- Sits behind a robot joint's brake. It steadies the output tube, holds the encoder's read head and leads heat from the drive board to the motor case.
- Datum: the shoulder under a 72.97 mm pilot, 3 mm high.
- Brake: 72 mm across, top at 16 mm. On it stand three 10 mm spacers with M3 threads, on a 64 mm circle at 0°, 120° and 240°.
- Tube: 20 mm, in a 20 × 27 × 4 mm ball bearing that starts at 26 mm. Encoder rings of 39 mm turn below, up to 25.5 mm.
- Read head: hangs at 26 mm, radius 24 mm, 298°, with two M2 threads 10 mm apart.
- Drive board: underside at 36 mm, on three 5 mm M3 spacers, 64 mm circle, from 90°. A 14 × 36 mm thermal pad fills the gap under its power bridge, centred at radius 21 mm, 42°, with its long side square to the 50° line.
- Plugs hang outside radius 39 mm.
- Leads with plugs already fitted leave at 263° and 298°.
- 500 a year.

The tube's bearing must run true to the pilot, so one piece spans both: a cup with a 5 mm floor on top and a skirt of 73 mm bore. Bearing seat and skirt open the same way and are turned in one clamping.

The skirt is 2 mm thick, which keeps it inside the hanging plugs at 38.5 mm radius. It is also the way for the heat. With about 440 mm² of section and 25 mm of length, 6061 adds only about 0.35 K/W. The fit on the pilot adds more: the skirt ends 0.4 mm above the shoulder, so its heat crosses 0.015 mm of air on some 430 mm², which is about 1.3 K/W. A plastic carrier would block that path.

The bearing seat is 4 mm deep under a 1 mm lip, with a light press of 0.01 mm.

Two slots, 8 mm wide, run up the skirt from its open edge. The carrier drops over leads that already have their plugs on. Countersunk holes take the spacers' screws, counterbored ones the read head's, and three M3 threads the board's spacers.

The part in CadQuery (millimetres):

```python
"""Elbow encoder carrier. A cup over brake and encoder rings. It centres the output tube's bearing, and leads the bridge's heat past the brake to motor case and housing.
z runs from the joint's seam: the brief's datum, the shoulder under the pilot, lies at z = 105.5."""

import cadquery as cq

PRESS = 0.01  # interference of a ball bearing's seats
METRIC = {2: (0.4, 2.4, 3.8, 4.4, 1.5), 3: (0.5, 3.4, 5.5, 6, 2.5)}
SUNK_HEAD = 2.24  # ISO 10642 head, in diameters

SEAT_SPIGOT = 6
PILOT_L = 3
SHOULDER_T = 2.5
CARRIER_POST = 10
CARRIER_T = 5
SKIRT_T = 2
SKIRT_SLOT = 8
HEAD_W = 8
READ_GAP = 0.5
HEAD_PITCH = 10
STEADY_W = 4
BOARD_ANGLE = 90
POST_ANGLE = 0
BRAKE_LEAD_ANGLE = 263
HEAD_ANGLE = 298

ball_w, code_d, steady_d, brake_d = 7, 39, 27, 72
post_pcd, board_pcd = 64, 64
brake_h, main_z, main_w, gear_l, stator_l = 13, 9, 15, 44, 22

# the heights of the joint's stack
web_z = main_z + main_w
front_z = web_z + gear_l
floor_top = front_z + ball_w + SHOULDER_T
stator_z = floor_top - 1
seat_z = stator_z + stator_l + 1
case_top = seat_z + SEAT_SPIGOT
brake_z = case_top + PILOT_L
brake_top = brake_z + brake_h
carrier_z = brake_top + CARRIER_POST
carrier_top = carrier_z + CARRIER_T
skirt_bore = brake_d + 1

# The half section of the cup, with its corners broken
bore, low, seat = skirt_bore / 2, case_top + 0.4, (steady_d - PRESS) / 2
rim = bore + SKIRT_T
corner = 0.3
carrier = (
    cq.Workplane("XZ")
    .polyline([
        (bore, low + corner),
        (bore + corner, low),
        (rim - corner, low),
        (rim, low + corner),
        (rim, carrier_top - corner),
        (rim - corner, carrier_top),
        (seat - 1, carrier_top),
        (seat - 1, carrier_z + STEADY_W),
        (seat, carrier_z + STEADY_W),
        (seat, carrier_z + corner),
        (seat + corner, carrier_z),
        (bore, carrier_z),
    ])
    .close()
    .revolve(360, (0, 0, 0), (0, 1, 0))
)

# open ways for the finished leads
slot = (
    cq.Workplane("XY")
    .box(10, SKIRT_SLOT, 2 * brake_h + CARRIER_POST)
    .translate((bore, 0, carrier_z - 2 - (2 * brake_h + CARRIER_POST) / 2))
)
for angle in (HEAD_ANGLE, BRAKE_LEAD_ANGLE):
    carrier = carrier.cut(slot.rotate((0, 0, 0), (0, 0, 1), angle))

# Countersunk post screws, tapped board holes and counterbored head screws
head_x = code_d / 2 + READ_GAP + HEAD_W / 2
result = (
    carrier.faces(">Z")
    .workplane(origin=(0, 0, carrier_top))
    .polarArray(post_pcd / 2, POST_ANGLE, 360, 3)
    .cskHole(METRIC[3][1], SUNK_HEAD * 3 + 2 * 0.2, 90)
    .polarArray(board_pcd / 2, BOARD_ANGLE, 360, 3)
    .hole(3)
    .transformed(rotate=(0, 0, HEAD_ANGLE))
    .pushPoints([(head_x, HEAD_PITCH / 2), (head_x, -HEAD_PITCH / 2)])
    .cboreHole(METRIC[2][1], METRIC[2][3], 2.2)
)
```
